In a toy's gearbox, a small arm swings one gear into and out of mesh. It pivots on the fixed pin of the gear before it.

Axial distances run from the case's floor.
- Pivot pin: 2 mm across. The carried gear's pin is 2 mm too, parallel, 10 mm away; it has a knurl with crests 0.1 mm higher, and its end lies 1 mm above the floor.
- The arm swings 9 degrees between two ribs in the case, which stop it at the carried pin's end. They leave room for a round of 3.92 mm across.
- A wheel turns above the pivot, 4.5 mm from the floor.
- Another wheel, of 7.83 mm tip radius, turns from 1.5 to 4 mm up. Its axis is 10 mm from the pivot, on the side away from the carried gear.
- A spring, 3.2 mm across, sits round the carried pin and pushes arm and gear apart with 4.3 N. The pin must not pull out.
- Gear forces on the carried pin reach about 12 N, shared with a slot at its far end.
- Greased; 60,000 a year.

Space decides this part. The neighbouring wheel's tips come within 10 - 7.83 = 2.17 mm of the pivot, so the hub there is 3.8 mm across and clears them by 0.27 mm. The other end is a 3.8 mm round as well, which fits between the stops.

The arm is 4.2 mm deep, from 0.1 mm above the floor to 0.2 mm below the wheel. That uses nearly all the height, which gives the pivot a long bore against tilting. The bore is 2.1 mm, so the arm swings freely. A bar 1.8 mm wide joins the two ends.

The carried pin is pressed into a blind seat of 1.98 mm, 3.3 mm deep. Its knurl holds against the spring's 4.3 N, and the floor of the seat sets its depth. The spring stands on the end face round the seat.

I mould it in nylon, which is tough enough to take the knurl without splitting and slides well on a steel pin. Chamfers lead both pins in.

The model, in CadQuery:

```python
"""Swing arm, drawn about its pivot; x runs up from the case's floor, which lies at x = 2.5. It holds the carried gear's pin at y = -10; the spring's thrust stays within arm and pin."""

import cadquery as cq

MODULE = 0.5
PINION = 10
WHEEL = 30
PIN_D = 2
GEAR_HUB_D = 3.8
ARM_X = (2.6, 6.8)
SELECTOR_PIN_X = 3.5
KNURL_PRESS = 0.02  # the seat is so much narrower than the plain carried pin; the crests of the pin's knurl stand 0.1 higher


def pitch_r(*teeth):
    """The pitch radius of a gear, or the centre distance of two."""
    return MODULE * sum(teeth) / 2


reach, seat_d = pitch_r(PINION, WHEEL), PIN_D - KNURL_PRESS
length = ARM_X[1] - ARM_X[0]
pivot_d = PIN_D + 0.1

arm = (
    cq.Workplane("YZ", origin=(ARM_X[0], 0, 0))
    .moveTo(-reach / 2, 0)
    .rect(reach, 1.8)
    .extrude(length)
    .pushPoints([(0, 0), (-reach, 0)])
    .circle(GEAR_HUB_D / 2)
    .extrude(length)
)

# the pivot's bore, with its lead-in on the floor side
arm = arm.copyWorkplane(cq.Workplane("ZY", origin=(ARM_X[0], 0, 0))).cskHole(
    pivot_d, pivot_d + 2 * 0.3, 90
)

# the carried pin's blind seat, with its lead-in on the far side
arm = arm.copyWorkplane(cq.Workplane("YZ", origin=(ARM_X[1], -reach, 0))).cskHole(
    seat_d, seat_d + 2 * 0.2, 90, depth=ARM_X[1] - SELECTOR_PIN_X
)

result = arm
```
